A push-button bleed valve on a tyre gauge's stem needs its fixed part, 200,000 a year. Distances are from the stem's axis. The stem, 8.3 mm in diameter, has a reamed side hole of 4.0 mm and a spot face 6.6 mm wide at 3.3 mm. A 1.8 mm pin runs through the valve with a 1x1 O-ring behind its inner head; at rest the O-ring's centre is at 0.3 mm, and it must seal there against air from inside at up to 125 psi (0.86 MPa). Pushing the pin in opens the valve, and the air must then get out although the button covers the end. The button, 7 mm wide, rests with its underside at 9.6 mm and must be stopped after 1.3 mm, even under 50 N. Its return spring is 2.9 mm wide and 5.6 mm long at rest. The part is visible and touched by damp hands.

Sealing, guiding and stopping all happen on one axis, so one turned piece does them. It is C360 brass, drilled from both ends and nickel plated.

The spigot is 4.05 mm, a 0.05 mm press fit, with sealant. Air pushes it out with 0.86 × 12.6 = 11 N. Nickel thickens it, so it is turned smaller by twice the plating's thickness, 0.01 mm for a plating of 0.005 mm, and measures 4.05 mm when plated; the pieces can then be barrel plated without masks. The foot is 5.8 mm wide and stands on the spot face, which takes the finger's 50 N; above it a cone widens to 7 mm and just clears the spot face's wall.

At the inner end a 90 degree cone, 3.2 mm wide, seats the O-ring. The 2.1 mm guide leaves 0.15 mm round the pin for the air. A 3.2 mm cup from 4 mm outwards holds the spring, and a 1 mm vent in its side lets air out under the button. The end face at 8.3 mm stops the button after 1.3 mm.

The model, in OpenSCAD:

```openscad
// Bleed housing.

$fn = 96;
eps = 0.01;

STEM_D = 8.3;
HOUSING_D = 7;
HOUSING_FOOT = 5.8;
HOUSING_FROM = 3.3;
HOUSING_TO = 8.3;
KNOB_D = 4.9;
PORT_D = 4;
PORT_FIT = 0.05;
PORT_DRILL = 3.8;
SEAT_AT = 0.2;
SEAT_D = 3.2;
GUIDE_D = 2.1;
CUP_D = 3.2;
CUP_AT = 4;
VENT_D = 1;
VENT_AT = 6;
HOUSING = [
    [PORT_DRILL / 2, SEAT_AT],
    [(PORT_D + PORT_FIT) / 2, SEAT_AT + 0.4],
    [(PORT_D + PORT_FIT) / 2, HOUSING_FROM],
    [HOUSING_FOOT / 2, HOUSING_FROM],
    [HOUSING_D / 2, STEM_D / 2 + 0.5],
    [HOUSING_D / 2, HOUSING_TO - 0.7],
    [KNOB_D / 2, HOUSING_TO]
];

module housing() {
    difference() {
        rotate_extrude()
            polygon(concat([[0, SEAT_AT]], HOUSING, [[0, HOUSING_TO]]));

        // guide, with a 90 degree seat at its mouth
        translate([0, 0, SEAT_AT - eps]) {
            cylinder(d = GUIDE_D, h = CUP_AT - SEAT_AT + 2 * eps);
            cylinder(r1 = SEAT_D / 2 + eps, r2 = 0, h = SEAT_D / 2 + eps);
        }

        // cup
        translate([0, 0, CUP_AT])
            cylinder(d = CUP_D, h = HOUSING_TO - CUP_AT + eps);
    }
}

// vent toward the back
module vent() {
    translate([0, 0, VENT_AT])
        rotate([0, -90, 0])
            cylinder(d = VENT_D, h = HOUSING_D);
}

difference() {
    housing();
    vent();
}
```
